- Holds a 60 mm servo motor in a robot's wrist and lets its belt be tensioned.
- Datum: the motor's axis, and the housing's side face, with which the motor's mounting face lies level.
- Housing: a window 64 mm high, through which the motor's body passes; four M4 threads, 24 mm apart along the belt and 73 mm across it.
- Motor: a 50 mm spigot, 3 mm high, and four plain holes for M4 on a 70 mm circle, with the screws put in from the motor's side.
- The pulley begins 5 mm outside the face.
- The motor must shift by at least 1.5 mm each way along the belt, which loads its shaft with up to 200 N.
- A cover leaves 44 mm to each side of the axis.
- 600 a year.

The pulley leaves 5 mm, so the plate is 4 mm thick with 1 mm to spare. S235 is chosen because the motor's screws come from behind and need threads in the plate itself: 4 mm of steel gives an M4 screw nearly six turns.

The outline is a cross. A 62 mm square carries the motor's four screws; a 40 mm wide bar, 83 mm long, reaches past the 64 mm window and bears on the housing at both ends. It stays inside the cover's 44 mm.

Four slots, 4.5 mm wide, let the plate slide 2 mm each way, which changes the belt's path by 4 mm each way. Friction holds the setting: four screws at 2.5 kN and a friction of 0.1 give 1,000 N against the belt's 200 N.

The bore is 50.2 mm for the motor's spigot. Everything is flat, so it is laser cut, tapped, tumbled and zinc plated.

The part in CadQuery (millimetres):

```python
"""Wrist motor plate."""

import cadquery as cq

CLEARANCE = {3: 3.4, 4: 4.5, 5: 5.5, 6: 6.6, 8: 9, 10: 11}

MINI = 60
MINI_SPIGOT = 50
MOTOR_PLATE_THICK = 4
TENSION = 2


def slots(plate, size):
    """The slots in a motor plate by which its belt is tensioned."""
    return (
        plate.faces(">Z").workplane(origin=(0, 0, 0))
        .rarray(24, 73, 2, 2)
        .slot2D(2 * TENSION + CLEARANCE[size], CLEARANCE[size])
        .cutThruAll()
    )


lid = (
    cq.Workplane("XY")
    .rect(MINI + 2, MINI + 2)
    .extrude(MOTOR_PLATE_THICK)
    .union(cq.Workplane("XY").rect(40, 83).extrude(MOTOR_PLATE_THICK))
    .edges("|Z").fillet(3)
    .faces(">Z").workplane(origin=(0, 0, 0))
    .hole(MINI_SPIGOT + 0.2)
)
lid = slots(lid, 4)
lid = (
    lid.faces(">Z").workplane(origin=(0, 0, 0))
    .polarArray(70 / 2, 45, 360, 4)
    .hole(4)
)

result = lid
```
